In a track drive, a gearbox is bolted to the inside of a 10 mm side plate, and a bearing housing to the outside. One keyed shaft runs through both, so their axes must agree; this part lines them up. Take the plate's inner face as datum. The gearbox has a recess there, 115 mm across and 6 mm deep. The housing reaches through a 70.2 mm hole in the plate to 1 mm short of the datum, with a 62.02 mm bore. The bearing's outer ring begins in that bore 6 mm outward of the datum. The shaft is 38 mm thick here. Four M10 bolts in 11 mm holes clamp the 14 kg gearmotor afterwards. The volume is 400 a year.

Left to its bolts, the gearbox could sit up to a millimetre off the shaft's axis and bend the shaft at every turn. A stepped ring takes both locating diameters from one piece. Its rim is 114.94 mm and its spigot 61.96 mm, each with 0.06 mm of play, so the two axes agree within 0.06 mm.

The rim is 5.5 mm thick in a 6 mm recess. It is trapped there by the side plate, whose hole it can't pass, and needs no screws; nor does it hold the gearbox off the plate. The spigot ends 0.5 mm before the bearing, so it never pushes on it. A 55 mm bore clears the shaft. The ring carries only the gearmotor's weight until the bolts are tight, so S235 does. It is turned from hollow bar, with rim and spigot cut in one chucking to keep them concentric, then zinc-plated.

CAD program (CadQuery, mm):

```python
"""Centring ring. z points outward from the side plate's outer face, so the datum, its inner face, is at z = -10."""

import cadquery as cq

drive_bearing_outside, drive_bearing_width = 62, 16  # 6206
slip = 0.02  # play of a ring or hub that is pushed on by hand
pilot_play = 0.06
side_t = 10
drive_span = 24
drive_outer = 52
drive_inner = drive_outer - drive_span - 2 * drive_bearing_width
gear_recess_d = 115
gear_recess = 6
centring_t = 5.5


def spun(section):
    """The half section (r, z) of a round piece, ready to be revolved."""
    return cq.Workplane("XZ").polyline(section).close()


drive_float_r = (drive_bearing_outside + slip) / 2
centring_r, centring_spigot_r, centring_face = (gear_recess_d - pilot_play) / 2, drive_float_r - pilot_play / 2, -side_t - (gear_recess - centring_t) / 2
centring_ring_section = [
    (27.5, centring_face - centring_t), (centring_r - 0.6, centring_face - centring_t), (centring_r, centring_face - centring_t + 0.6), (centring_r, centring_face), (centring_spigot_r, centring_face),
    (centring_spigot_r, drive_inner - 1.1), (centring_spigot_r - 0.6, drive_inner - 0.5), (27.5, drive_inner - 0.5)]

result = spun(centring_ring_section).revolve(360, (0, 0, 0), (0, 1, 0))
```
